- Brings the full 5.6 A of a flexible solar panel from a bus inside the laminate up to a contact in the junction box on its sunny side.
- Heights count from the bus's underside, distances from the bus's edge nearest the cells.
- Bus: 5 mm wide, 0.3 mm thick; the connection is on its underside. The backsheet lies 0.6 mm below.
- Way up: slots of 8 x 3 mm through the front plies and the contact, centred at 24 mm, with their 8 mm along the bus. The box floor between them has a larger opening.
- Contact: top face at 4.15 mm, reaching to 31.5 mm. The connection is on this face.
- Assembly: front plies, then box and contact, come straight down over the conductor. In between, the stack is fused under vacuum, when nothing may stand up from it.
- Both ends are buried in the end, at -30 to 80 C.
- We need 40,000 a year.

This conductor has to pass through narrow slots, lie down once for the laminator, and still end flat on a contact.

Soft tinned copper wire of 5 x 0.3 mm suits that. It bends by hand tool without cracking and carries 5.6/1.5 = 3.7 A/mm2. At 0.3 mm thick it leaves another 0.3 mm of encapsulant between itself and the backsheet.

- **Under the bus:** it starts flush with the bus's edge and crosses all 5 mm, which gives a 25 mm2 solder joint.
- **Riser:** it turns up at the slots' centre, with 1.35 mm free at each face and 1.5 mm at each edge. Both bends have a 1 mm radius at mid-thickness and fit within the 3 mm slots.
- **Top fold:** this is made last. Folded earlier, the end couldn't pass straight through a 3 mm slot.
- **On the contact:** the last 5 mm lie on copper beyond the slot, again 25 mm2, and stop 1 mm inside the contact's edge.

CAD program (CadQuery, mm):

```python
"""Bus tail. y = 0 is the bus's edge nearest the cells; z = 0 is the middle of the lower run's thickness, 0.15 mm below the bus's underside."""

import cadquery as cq

CELL_T = 0.2
GAP = 2
EVA_T = 0.7
FILM_T = 0.35
BUS_W = 5
BUS_T = 0.3
BOX_Y = 26
TAIL_R = 1
TAIL_LAP = 5.5
BED_T = 0.6
FLOOR = 1.6
CONTACT_T = 0.8
TAIL_LEVEL = -(CELL_T + BUS_T) / 2
TAIL_RISE = EVA_T + FILM_T + BED_T + FLOOR + CONTACT_T + BUS_T / 2 - TAIL_LEVEL
width = BUS_W
thick = BUS_T

run = BOX_Y - GAP - TAIL_R
riser = TAIL_RISE - 2 * TAIL_R
inner = TAIL_R - thick / 2
outer = TAIL_R + thick / 2

result = (
    cq.Workplane("YZ", origin=(-width / 2, 0, 0))
    .moveTo(0, -thick / 2)
    .hLine(run)
    .tangentArcPoint((outer, outer))
    .vLine(riser)
    .tangentArcPoint((inner, inner))
    .hLine(TAIL_LAP)
    .vLine(thick)
    .hLine(-TAIL_LAP)
    .tangentArcPoint((-outer, -outer))
    .vLine(-riser)
    .tangentArcPoint((-inner, -inner))
    .hLine(-run)
    .close()
    .extrude(width)
)
```
